A hydraulic cylinder raises a truck's fork carriage through a 20 mm pin, held by a pair of lugs. With the pin's axis as datum, the carriage's upright plate lies 90 mm behind it. The rod's eye is 25 mm wide and 40 mm across, and sits between the two lugs. With the forks fully down, the cylinder's 50 mm barrel ends 36 mm below the axis, directly under it. Two cross plates, running forward from the upright plate to 35 mm behind the axis, tie the lugs to the carriage, one from 80 mm above the axis and one from 40 mm below it. At the relief valve's setting the cylinder pushes 13.8 kN, half on each lug, and it lifts 150 times a day for ten years. The yearly need is 40 lugs.

Each lug is a short bracket that takes 6.9 kN upward, 90 from its weld. I cut it from 12 mm S355 plate by laser and weld it into the carriage. The pin presses on it with 6,900 / (20 x 12) = 29 MPa.

The root is 120 high, so it fills the space between the cross plates. There the bending stress is 6,900 x 90 / 28,800 = 22 MPa, low enough for a weld that is loaded at every lift. From the cross plates the top edge slopes down to the nose, which ends 26 ahead of the axis with 20 and 16 mm corners.

The lower edge steps up to 26 below the axis before it passes over the barrel. That leaves 10 when the forks are down. The pin hole is reamed through both lugs together once the carriage is welded, because welding would pull separate holes out of line. A hole cut at its finished 20 would leave nothing to ream, so the laser cuts it at 18, as the model has it; a drill and then the reamer open it to 20 after welding.

The model, in CadQuery:

```python
"""Lift lug, seen from the side: y runs up, and x runs back to the upright plate, whose face is at x = -5. The pin's axis is at x = -95, y = 645."""

import cadquery as cq

PIN_D = 20
PILOT_D = PIN_D - 2  # as the laser cuts it; drilled and reamed to PIN_D once the carriage is welded
MAST_X = -95
LIFTED = 150
HEEL_T = 5
WEB_WAIST = -60
CYLINDER_Z = 120
CYLINDER_CLOSED = 375
EYE_R = 22
EYE_LUG_T = 12
ROD_Z = CYLINDER_Z + CYLINDER_CLOSED + LIFTED
YOKE_Z = (ROD_Z - 40, ROD_Z + 80)


low, high = YOKE_Z
lug = (
    cq.Workplane("XY")
    .polyline([
        (-HEEL_T, low),
        (-HEEL_T, high),
        (WEB_WAIST, high),
        (MAST_X - 26, ROD_Z + 22),
        (MAST_X - 26, ROD_Z - EYE_R),
        (WEB_WAIST - 8, ROD_Z - EYE_R - 4),
        (WEB_WAIST, low),
    ])
    .close()
    .moveTo(MAST_X, ROD_Z)
    .circle(PILOT_D / 2)
    .extrude(EYE_LUG_T)
    .edges(cq.selectors.NearestToPointSelector((MAST_X - 26, ROD_Z + 22, EYE_LUG_T / 2)))
    .fillet(20)
    .edges(cq.selectors.NearestToPointSelector((MAST_X - 26, ROD_Z - EYE_R, EYE_LUG_T / 2)))
    .fillet(16)
)

result = lug
```
